The front disc of a suction impeller closes the channels between its blades. Sizes are from the fan's axis and, as z, from the glass; air enters from below.

1. The other half of the wheel is 64 mm across, of PA6-GF30. Its nine curved blades, 1.2 mm thick at the root and about 1.1 mm at the edge, run from radius 16.2 to 30.4 mm, each on an arc through radius 16.2, 23.3 and 30.4 mm at 0, -31.9 and -55 degrees. Their free edges lie at z 15.4, and the two halves must become one.
2. A fixed inlet lip, 28.2 mm across outside, rises from the housing's floor at z 12.2 to z 14.2. As little air as possible may leak back past it.
3. Speed is 25,000 rpm, in damp air.
4. Each finished wheel is balanced by removing material, and this disc must offer some.
5. Yearly need: 30,000.

At 25,000 rpm the rim runs at 84 m/s. The spin stress is of the order of density times speed squared, 1,360 x 84² = 10 MPa, which glass-filled nylon carries easily. It also welds to the blades, being the same material.

The disc is 1.8 mm thick. Nine grooves 0.7 mm deep follow the blades; they place the disc and hold the edges for ultrasonic welding. They are 1.2 mm wide, so the slightly thinner edges drop in. On a flat floor the flat edges wouldn't weld reliably, because nothing would gather the heat to start the melt. So a pointed ridge runs along the middle of each groove's floor, 0.5 mm high and 0.6 mm wide; a much lower one freezes in nylon before it spreads. The edges end at z 15.4, 0.1 mm short of the floor, and the ridge's 0.15 mm² goes into the 0.20 mm² of room under and beside them.

Before the melt the edges rest on the ridges, 0.2 mm inside the grooves. In a disc of 1.6 mm they would meet the ridges at the grooves' mouth, and the disc, which is round all over outside, would give a welding fixture nothing to turn it into line by. The added 0.2 mm comes off the channels' height, which was 6.2 mm with the thinner disc.

The eye is 29.2 mm wide and leaves 0.5 mm round the inlet lip. A collar goes down to z 12.8, which is 0.6 mm above the floor, so lip and collar overlap by 1.4 mm and the leaking air has to turn through a narrow gap.

Along the rim a land 4 mm wide and 0.6 mm thick stands out below. Balancing cuts go there and leave the disc itself whole. It keeps 1.4 mm from the floor.

CAD program (build123d, mm):

```python
"""Impeller shroud. Its grooves take the blades' edges for the ultrasonic weld."""

import math
from build123d import *

VOLUTE_Z = 10.2
FAN_WALL = 2
EYE_D = 25.6
IMPELLER_D, BLADES, BLADE_T, BLADE_WRAP = 64, 9, 1.2, 55
SHROUD_Z = 14.2
DISC_T = 1.8
BLADE_SINK = 0.6
RIDGE_H, RIDGE_W, MELT_ROOM = 0.5, 0.6, 0.1  # the room is left under the welded edges
LAND_H, LAND_W = 0.6, 4


def polar(radius, angle, centre=(0, 0)):
    return centre[0] + radius * math.cos(math.radians(angle)), centre[1] + radius * math.sin(math.radians(angle))


def pull(sketch, start, end, draft=0, mode=Mode.ADD):
    """Extrudes a sketch from one level to another; it narrows by the draft on the way."""
    faces = [face if face.normal_at().Z > 0 else -face for face in sketch.faces()]
    solids = extrude(faces, abs(end - start), taper=draft, mode=Mode.PRIVATE).solids()
    add([(solid if end > start else solid.mirror(Plane.XY)).moved(Pos(0, 0, start)) for solid in solids], mode=mode)


def turned(profile, mode=Mode.ADD):
    """Revolves a closed (radius, height) profile about Z."""
    with BuildSketch(Plane.XZ) as section:
        with BuildLine():
            Polyline(*profile, close=True)
        make_face()
    revolve(section.sketch, Axis.Z, mode=mode)


def blade_arc():
    """The middle line of the first blade."""
    inner, outer = EYE_D / 2 + 3.4, IMPELLER_D / 2 - 1.6
    return Edge.make_three_point_arc(polar(inner, 0), polar((inner + outer) / 2, -0.58 * BLADE_WRAP), polar(outer, -BLADE_WRAP))


def blades(thickness):
    """Backward-curved blades for a fan that turns anticlockwise."""
    arc = blade_arc()
    with BuildSketch() as sketch:
        with PolarLocations(0, BLADES):
            SlotArc(arc, thickness)
    return sketch.sketch


def ridges(floor):
    """Pointed ridges along the grooves' floors, which start the melt."""
    arc = blade_arc()
    with BuildSketch(Plane(arc @ 0, x_dir=(0, 0, 1), z_dir=arc % 0)) as section:
        Polygon((0, -RIDGE_W / 2), (RIDGE_H, 0), (0, RIDGE_W / 2), align=None)
    ridge = sweep(section.sketch, arc, mode=Mode.PRIVATE)
    for k in range(BLADES):
        add(ridge.moved(Pos(0, 0, floor) * Rot(0, 0, 360 * k / BLADES)))


eye, top, rim, land = EYE_D / 2 + 1.8, SHROUD_Z + DISC_T, IMPELLER_D / 2, SHROUD_Z - LAND_H
neck = VOLUTE_Z + FAN_WALL + 0.6
with BuildPart() as shroud:
    turned([(eye, neck), (eye + 1.3, neck), (eye + 1.4, SHROUD_Z), (rim - LAND_W - LAND_H, SHROUD_Z), (rim - LAND_W, land), (rim, land),
            (rim, top), (eye + 0.5, top), (eye, top - 0.5)])
    pull(blades(BLADE_T), top, top - BLADE_SINK - MELT_ROOM, mode=Mode.SUBTRACT)
    ridges(top - BLADE_SINK - MELT_ROOM)

result = shroud.part
```
